- Holds a stereo pair of sealed cameras, 170 g each, in the flooded nose of an underwater vehicle. They must keep their aim relative to each other.
- Datum: the top of two rails, on the line through their M5 holes at x ±100.
- Camera seats: back faces centred at x ±48, 49 mm forward and 35 mm up, looking 30° down. Each has an M10 stem, 16 mm long.
- Each stem carries a fixed 6 mm lead, with its nut already on it and a 14 mm plug at the end.
- Behind: a 250 mm hull cap, axis 118 mm above the rails, front face 16 mm behind the datum line. It must come 20 mm forward with the bracket in place.
- Five a year, in sea water.

One sheet carries both cameras, so their relative aim depends on a single flat face. I laser-cut it from 3 mm 5052-H32, bend it once by 60° and anodise it.

The tail lies on the rails and is 220 mm wide, to reach both bolts. The upright face is 144 mm wide and leans forward, square to the cameras' 30° dip.

The cap's rim dips below the top of the tail over a width of 98 mm. A 108 mm notch therefore runs through the tail to 10 mm ahead of the bolts, which gives the cap 26 mm of travel.

A 14 mm plug cannot pass a 10.5 mm stem hole. Each hole is therefore open to the top edge by a 7 mm slot: the 6 mm lead drops in sideways, the stem follows from the front, and the nut is run up behind. The slot is narrower than the stem, so the camera cannot lift out.

The model, in build123d:

```python
"""Camera bracket. The notch in its tail lets the bow cap come forward. Each camera's lead, with its nut and plug on it, drops in through a slot.
The origin is the vehicle's: the datum on the rails is at y = -330, z = 762, and forward is -y."""

import math
from build123d import *

CLEAR = {3: 3.4, 4: 4.5, 5: 5.5, 6: 6.6, 10: 10.5}
RAIL_X = 100
RAIL_W = 20
RAIL_T = 12
RAIL_Z = 750
RAIL_TOP = RAIL_Z + RAIL_T
CAMERA_AT = (0, -440, 762)
CAMERA_DIP = 30
CAMERA_X = 48
CAMERA_L = 70
BRACKET_T, BRACKET_BOLT_Y, BRACKET_NOTCH, BRACKET_TOP, BRACKET_SLOT = 3, -330, (108, 20), 22, 7
X = Vector(1, 0, 0)
Z = Vector(0, 0, 1)
CUT = Mode.SUBTRACT


def seat(origin, z=Z, x=None):
    """A place with its z, and if it matters its x, pointing the given ways."""
    return Location(Plane(origin, x_dir=x or (X if abs(Vector(z).X) < 1e-6 else Z.cross(z)), z_dir=z))


def pair_of(x, y=0.0, z=0.0):
    return [(-x, y, z), (x, y, z)]


def oblong(length, width, radius=0.0, at=(0, 0)):
    with BuildSketch(mode=Mode.PRIVATE) as sketch:
        with Locations(at):
            if 2 * radius >= min(length, width):
                SlotOverall(max(length, width), min(length, width), rotation=90 * (width > length))
            elif radius:
                RectangleRounded(length, width, radius)
            else:
                Rectangle(length, width)
    return sketch.sketch


def pad(sketch, start, end, plane=Plane.XY, mode=Mode.ADD):
    """Extrudes a sketch between two heights above a plane."""
    extrude(plane.offset(min(start, end)) * sketch, abs(end - start), dir=plane.z_dir, mode=mode)


def drill(points, out, d, depth, lead_in=0.0):
    """Holes into a face that looks toward out."""
    with Locations(*(seat(p, out) for p in points)):
        Cylinder(d / 2, depth, align=(Align.CENTER, Align.CENTER, Align.MAX), mode=CUT)
        if lead_in:
            Cone(d / 2, d / 2 + lead_in, lead_in, align=(Align.CENTER, Align.CENTER, Align.MAX), mode=CUT)


def bent(points, t, inside=None):
    """The section of a sheet whose middle follows the points; the inside radius is one thickness unless it is given."""
    with BuildSketch(mode=Mode.PRIVATE) as sketch:
        with BuildLine(mode=Mode.PRIVATE) as middle:
            FilletPolyline(*points, radius=(inside or t) + t / 2)
        for edge in middle.edges():
            left, right = ([edge @ u + Z.cross(edge % u) * side * t / 2 for u in (0, 0.5, 1)] for side in (1, -1))
            with BuildLine():
                for side in (right, left[::-1]):
                    ThreePointArc(*side) if edge.geom_type == GeomType.CIRCLE else Line(side[0], side[2])
                Line(right[2], left[2])
                Line(left[0], right[0])
            make_face()
    return sketch.sketch


CAMERA_PLANE = Plane(CAMERA_AT, x_dir=X, z_dir=(0, -math.cos(math.radians(CAMERA_DIP)), -math.sin(math.radians(CAMERA_DIP))))


def camera_bracket_line():
    """The middle of its sheet, seen from the side: tail, bend and top."""
    back = CAMERA_PLANE.from_local_coords((0, 0, -CAMERA_L - BRACKET_T / 2))
    level = RAIL_TOP + BRACKET_T / 2
    knee, top = back - CAMERA_PLANE.y_dir * (back.Z - level) / CAMERA_PLANE.y_dir.Z, back + CAMERA_PLANE.y_dir * BRACKET_TOP
    return [(BRACKET_BOLT_Y + 10, level), (knee.Y, level), (top.Y, top.Z)]


with BuildPart() as part:
    pad(bent(camera_bracket_line(), BRACKET_T), -CAMERA_X - 24, CAMERA_X + 24, Plane.YZ)
    pad(oblong(2 * RAIL_X + RAIL_W, 20, 3, (0, BRACKET_BOLT_Y)), RAIL_TOP, RAIL_TOP + BRACKET_T)
    pad(oblong(BRACKET_NOTCH[0], 2 * BRACKET_NOTCH[1], 3, (0, BRACKET_BOLT_Y + 10)), RAIL_TOP, RAIL_TOP + BRACKET_T, mode=CUT)
    drill(pair_of(RAIL_X, BRACKET_BOLT_Y, RAIL_TOP + BRACKET_T), Z, CLEAR[5], BRACKET_T)
    drill([CAMERA_PLANE.from_local_coords(p) for p in pair_of(CAMERA_X, 0, -CAMERA_L)], CAMERA_PLANE.z_dir, CLEAR[10], BRACKET_T)
    for s in (-1, 1):
        pad(oblong(BRACKET_SLOT, 2 * BRACKET_TOP, at=(s * CAMERA_X, BRACKET_TOP)), -CAMERA_L - BRACKET_T - 1, 1 - CAMERA_L, CAMERA_PLANE, CUT)

result = part.part
```
